Three heater leads leave a furnace chamber side by side and need an insulating carrier for their terminals. Datum: the middle lead, on the outer face of the chamber's earthed steel tray.

The leads are 3 mm rods, 44 mm apart in a row, and pass through 12 mm holes in the tray. Each ends in a steel barrel terminal, 8 across and 30 long, which must stand square to the tray and be cemented in place. In the same row the tray has pilot holes for 3.5 mm tapping screws, 60 mm to each side; their heads are 6.6 across.

The leads carry up to 10.9 A at 230 V. Allow for 450 °C, and for the pull of a screwdriver on the terminals. There are twelve sets of leads in a machine, so 720 a year.

At 450 °C plastics are out, and steatite insulates well and is cheap to press. With 720 a year a simple die pays, so I keep every hole in the pressing direction.

The bar is 136 x 18 x 10 with 3 mm corners. Each lead passes through a 4 mm hole. On the outer side this opens into a pocket 8.2 across and 5 deep, which holds the barrel upright in its cement. The other 5 mm of ceramic keep the barrel off the earthed tray.

Two 4.5 holes, 120 apart, take the fixing screws with room for the ceramic's shrinkage in firing. The nearest earthed metal on the outer face is a screw head: 16 - 4.1 - 3.3 leaves 8.6 mm to the pocket's edge. One bar for three leads also keeps the terminals in line for wiring.

The model, in OpenSCAD:

```openscad
// Terminal bar.

$fn = 96;

clear_m4 = 4.5;
coil_pitch = 44;
lead_out_d = 3;
terminal_bar = [18, 136, 10];
terminal_screw = 60;
terminal_d = 8;
terminal_seat = 5;
eps = 0.01;

tails_y = [for (k = [-1, 0, 1]) k * coil_pitch];  // from the middle of the terminal bar

// Rectangular pad with corners of radius r, between two heights.
module slab(size, start, end, r) {
    translate([0, 0, start])
        linear_extrude(end - start)
            offset(r)
                square([size[0] - 2 * r, size[1] - 2 * r], center = true);
}

// Round holes between two heights, at each of the places along y.
module holes(d, start, end, at) {
    for (y = at)
        translate([0, y, start])
            cylinder(d = d, h = end - start);
}

difference() {
    slab(terminal_bar, -terminal_bar[2], 0, r = 3);
    holes(clear_m4, -terminal_bar[2] - eps, eps, [-terminal_screw, terminal_screw]);
    holes(lead_out_d + 1, -terminal_bar[2] - eps, eps, tails_y);
    holes(terminal_d + 0.2, -terminal_bar[2] - eps, -terminal_seat, tails_y);
}
```
